The sheet cover on the back of a robot's mast needs a support near its lower end. Take the rear face of the mast's profile as x = 0 and its mid-plane as y = 0. The profile has a 6 mm slot along y = 0. The mast's side sheets, 1.5 mm thick, lie on the same face from y = ±14.5 outward. The cover's inner face lies at x = 63.5, and its two M3 screws come in at y = ±11, on one height.

A toothed belt runs up and down past the support on both sides, between x = 24 and 39; its teeth come within 19 mm of the mid-plane. They must never touch. The support only has to hold the cover still when someone leans a hand on it, say 100 N. It lives in damp air at up to 35 °C. Thirty a year.

At thirty a year, and with only a hand's push to carry, this is a print in PA12 powder. It needs no tool, and the wells and the taper cost nothing extra.

The post is a block 63.5 mm long and 16 mm high. Beside the belt it is 28 mm wide, which leaves 5 mm to the teeth and 0.5 mm to the side sheets on each side. Behind the belt it widens to 32 mm, so that the holes for the M3 inserts keep 3 mm of wall outside them.

One M5 screw holds it to the slot. The first 20 mm of the post are clamped under its head, and a 10 mm well from the back lets the screw and key in. The well passes between the two insert holes with 4 mm of wall to each. The cover hides it afterwards.

The part in CadQuery (millimetres):

```python
"""Cover post, drawn in its place on the robot: the rear face of the mast's profile (the spine) lies at x = 205, and the post's mid-height at z = 330."""

import cadquery as cq

SIDES = (-1, 1)
CLEAR = {2: 2.4, 2.5: 2.9, 3: 3.4, 4: 4.5, 5: 5.5, 6: 6.6}  # ISO 273, medium
INSERT_LENGTH = {3: 4, 4: 6, 5: 8}
BAR = 20
MAST_X = 185
MAST_BACK = 270
SPINE_BACK = MAST_X + BAR
COVER = 1.5
COVER_POST_Z = 330
COVER_SCREW_Y = 11


def both_halves(points):
    """An outline that is symmetric about the x axis, from its upper half."""
    return [*points, *[(x, -y) for x, y in reversed(points)]]


def cover_seat(body, z):
    """The screw into the spine and the inserts for the mast's back, in a block at height z."""
    back = cq.Workplane("YZ", origin=(MAST_BACK - COVER, 0, z))
    return (
        body.copyWorkplane(back)
        .pushPoints([(0, 0)])
        .cboreHole(CLEAR[5], 10, MAST_BACK - COVER - (SPINE_BACK + 20))
        .copyWorkplane(back)
        .pushPoints([(s * COVER_SCREW_Y, 0) for s in SIDES])
        .hole(3 + 1, INSERT_LENGTH[3] + 1.5)
    )


post = (
    cq.Workplane("XY", origin=(0, 0, COVER_POST_Z - 8))
    .polyline(both_halves([(SPINE_BACK, 14), (SPINE_BACK + 40, 14), (SPINE_BACK + 50, 16), (MAST_BACK - COVER, 16)]))
    .close()
    .extrude(16)
)
post = cover_seat(post, COVER_POST_Z)

result = post
```
